This is the push rod of a bed actuator: it carries thrust from a drive nut to a clevis and slides out through a seal.

Take the front end face as zero. The clevis's shoulder seats there; its stud is M20x1 left-hand, 10 mm long, with an 18.4 mm undercut over the first 3 mm. At 238 mm a flat steel washer, 20.2 mm inside, bears on the rear face. The nut's M20x1 left-hand spigot reaches 17.5 mm inside, undercut to 18.8 mm over the first 3 mm. A screw of 14 mm diameter must pass up the middle. Neither joint may unscrew when the torque reverses.

The guide bore is 22.15 mm and the O-ring 22 x 1.5 mm; the ring has to slip over the front end undamaged. Thrust is 3,500 N, or 5,100 N if the bed is blocked, with up to 580 mm between the outer pivots. People see and wipe this surface. We need 50,000 a year.

A tube suits this job, since the screw has to run inside it. I use 304 stainless, 22 x 1.5 mm, sawn to 238 mm, threaded at both ends and polished; it needs no coating that the seal could wear through. As a pin-ended strut of 580 mm it would buckle at about 29 kN.

The threads are cut 11 mm deep at the front and 19.5 mm at the rear, each behind a plain 20.2 mm mouth 1.2 mm long. Outside, the front end tapers from 21.3 mm to full diameter over 1 mm to ease it through the O-ring. That leaves the smallest end face, 36 mm². If it took the whole 5,100 N it would see 142 MPa, which 304 carries.

After assembly, one dimple is staked 1.9 mm from each end. It pushes metal into the neighbour's undercut, behind its last thread, so neither joint can back out.

The model, in build123d:

```python
"""Rod. A dimple staked behind the last thread at each end keeps clevis and nut from backing out."""

from build123d import *

STROKE = 200
TRIP = 2.5
FREE_TRAVEL = STROKE - 2 * TRIP
ROD_X = -117
ROD_D = 22
ROD_WALL = 1.5
ROD_THREAD = 20
SHANK_L = 10
MOUTH_PLAY, MOUTH_L = 0.2, 1.2  # plain lead-in of the thread at each end
LEAD_IN_D, LEAD_IN_L = 21.3, 1  # eases the rod through its seal (ISO 3601-2)
STAKE_D, STAKE_DEPTH, STAKE_TURN, STAKE_Z = 2.4, 0.5, 30, 1.9
TUBE_X = -101
GUIDE_L = 27
NUT_SPIGOT = 19.5
ROD_END = TUBE_X + GUIDE_L + FREE_TRAVEL
ROD_L = ROD_END - ROD_X
BASE = (Align.CENTER, Align.CENTER, Align.MIN)


def turned(*outline):
    """A body of revolution about z from (diameter, z) corners."""
    with BuildPart() as part:
        with BuildSketch(Plane.XZ):
            Polygon(*[(d / 2, z) for d, z in outline], align=None)
        revolve(axis=Axis.Z)
    return part.part


def threaded_tube(d, wall, length, thread, *depths):
    """A tube from z = 0 with a fine thread inside its front end, or inside both."""
    with BuildPart() as part:
        add(ring(d - 2 * wall, d, length))
        for end, depth in zip((Plane.YX, Plane.XY.offset(length)), depths):
            with Locations(end):
                CounterBoreHole(thread / 2, (thread + MOUTH_PLAY) / 2, MOUTH_L, depth)
    return part.part


def rod_blank():
    with BuildPart() as part:
        add(threaded_tube(ROD_D, ROD_WALL, ROD_L, ROD_THREAD, SHANK_L + 1, NUT_SPIGOT))
        add(turned((LEAD_IN_D, 0), (ROD_D, 0), (ROD_D, LEAD_IN_L)), mode=Mode.SUBTRACT)
    return part.part


def ring(inside, outside, length):
    return turned((inside, 0), (outside, 0), (outside, length), (inside, length))


with BuildPart() as part:
    add(rod_blank())
    for d, mode in ((ROD_THREAD + MOUTH_PLAY + 0.1, Mode.ADD), (ROD_D, Mode.SUBTRACT)):
        with Locations(*[Rot(0, 0, STAKE_TURN) * Location((-d / 2, 0, z), (0, 90, 0)) for z in (STAKE_Z, ROD_L - STAKE_Z)]):
            Cone(STAKE_D / 2, STAKE_D / 6, STAKE_DEPTH, align=BASE, mode=mode)

result = part.part
```
